A camera on a robot's gripper hangs on an upright plate at the end of an aluminium rail. In a hard stop it pushes or pulls with 80 N, and the plate must not nod, or the robot misjudges where the cases are. Design the stay between rail and plate.

Zero is the corner where the rail's top meets the plate's back; x runs back along the rail, z up.

- Rail: 80 mm wide, with two T-slots at y = ±20 that take M6 slot nuts. Two M6 screws hold the rail down, sunk in 11 mm counterbores in these slots: one at x = 56, y = 20, the other at x = 96, y = -20. A key must reach them from above with the stay in place.
- A bar, 76 mm long across the rail, is screwed to the plate's back. It fills x = 0 to 20 and z = 8 to 38. Each end has four M4 threads, at x = 5.5 and 14.5, z = 15 and 31.

The space above and behind is otherwise free. The gripper is always moving, so keep it light. One per robot, 60 a year.

The bar offers its two ends, 76 mm apart, and the rail is 80 mm wide. A channel with 2 mm cheeks fits exactly: it hugs the bar and ends flush with the rail.

Sheet loaded in its own plane is stiff for its weight, and here both cheeks take the nodding force that way. I laser cut the blank from 2 mm 5052-H32, which folds to a 2 mm inside radius without cracking, as 6061-T6 might.

The base is 48 mm long, and ends 2.5 mm short of the nearer rail screw's counterbore. Its two M6 holes lie at x = 34, y = ±20, so the screw heads clear the bar by 9 mm and a key comes straight down.

Each cheek is 42 mm high over the bar and slopes to 12 mm at the tail, where there is less moment to carry. Four 4.5 mm holes meet the threads in the bar's end; a group of four resists turning, where one screw would be a hinge. The part is tumbled and left bare.

The part in build123d (millimetres):

```python
"""Camera gusset. A channel on the rail, whose two cheeks stay the camera's plate."""

import math
from build123d import *

CLEAR = {3: 3.4, 4: 4.5, 5: 5.5, 6: 6.6, 8: 9, 10: 11, 12: 13.5, 16: 17.5}  # ISO 273 medium
RAIL_W = 80
RAIL_H = 40
GUSSET_T = 2
GUSSET_L = 48
GUSSET_H = 42
GUSSET_TOE = 12
BRACE_W = 20
BRACE_RISE = 23


def trace(points, closed=True):
    """Lines and arcs through points (u, v) or (u, v, corner), as (start, end, centre or None). corner: a radius, or a chamfer if negative."""
    stops = []
    for k, (u, v, *corner) in enumerate(points):
        p = Vector(u, v)
        if not corner or not corner[0] or (not closed and k in (0, len(points) - 1)):
            stops.append((p, p, None))
            continue
        a, b = ((Vector(*points[j % len(points)][:2]) - p).normalized() for j in (k - 1, k + 1))
        half = math.radians(a.get_angle(b)) / 2
        run = corner[0] / math.tan(half) if corner[0] > 0 else -corner[0]
        stops.append((p + a * run, p + b * run, p + (a + b).normalized() * (corner[0] / math.sin(half)) if corner[0] > 0 else None))
    steps = []
    for stop, after in zip(stops, stops[1:] + [stops[0] if closed else None]):
        steps += [stop] + ([(stop[1], after[0], None)] if after else [])
    return [step for step in steps if (step[1] - step[0]).length > 1e-6]


def outline(points, plane=Plane.XY):
    """The face inside trace(points), on a plane."""
    edges = [Edge.make_three_point_arc(a, c + ((a + b) / 2 - c).normalized() * (a - c).length, b) if c else Edge.make_line(a, b) for a, b, c in trace(points)]
    return plane.from_local_coords(Face(Wire(edges)))


def rod(d, z0, z1, places=((0, 0),), plane=Plane.XY, mode=Mode.ADD):
    """Round bars along the plane's z axis, in the part being built."""
    with Locations(*[plane.location * Pos(u, v, (z0 + z1) / 2) for u, v in places]):
        Cylinder(d / 2, abs(z1 - z0), mode=mode)


def drill(d, z0, z1, places=((0, 0),), plane=Plane.XY):
    rod(d, z0, z1, places, plane, Mode.SUBTRACT)


def grid(w, l, at=(0, 0)):
    """The four corners of a hole pattern."""
    return [(at[0] + s * w / 2, at[1] + t * l / 2) for s, t in ((-1, -1), (1, -1), (1, 1), (-1, 1))]


def rail_section():
    """A 40 x 80 slotted profile: its outline and its two cores, as (y, z) about the middle."""
    def slot(turn, at, reach):
        c, s = round(math.cos(math.radians(turn))), round(math.sin(math.radians(turn)))
        return [(c * (reach - deep) - s * (at + side), s * (reach - deep) + c * (at + side)) for side, deep in ((-4, 0), (-4, 4), (-9, 4), (-9, 7), (-5, 12), (5, 12), (9, 7), (9, 4), (4, 4), (4, 0))]
    w, h = RAIL_W / 2, RAIL_H / 2
    return [(w, -h), *slot(0, 0, w), (w, h), *slot(90, -h, h), *slot(90, h, h), (-w, h), *slot(180, 0, w), (-w, -h), *slot(270, -h, h), *slot(270, h, h)], [(-h, 0), (h, 0)]


GUSSET_OUTLINE = [(0, 0), (GUSSET_L, 0), (GUSSET_L, GUSSET_TOE), (BRACE_W, GUSSET_H), (0, GUSSET_H)]
GUSSET_BOLTS, CHEEK_BOLTS = [(GUSSET_L - 14, y) for y, _ in rail_section()[1]], grid(9, 16, (BRACE_W / 2, BRACE_RISE))

def face(t):
    y, bend = RAIL_W / 2 - t, 2 * GUSSET_T - t
    return [(-y, GUSSET_H), (-y, t, bend), (y, t, bend), (y, GUSSET_H)]
with BuildPart() as gusset:
    extrude(outline(face(0) + face(GUSSET_T)[::-1], Plane.YZ), GUSSET_L, dir=(1, 0, 0))
    extrude(outline(GUSSET_OUTLINE, Plane.XZ), RAIL_W, both=True, mode=Mode.INTERSECT)
    drill(CLEAR[6], 0, GUSSET_T, GUSSET_BOLTS)
    drill(CLEAR[4], -RAIL_W, RAIL_W, CHEEK_BOLTS, Plane.XZ)

result = gusset.part
```
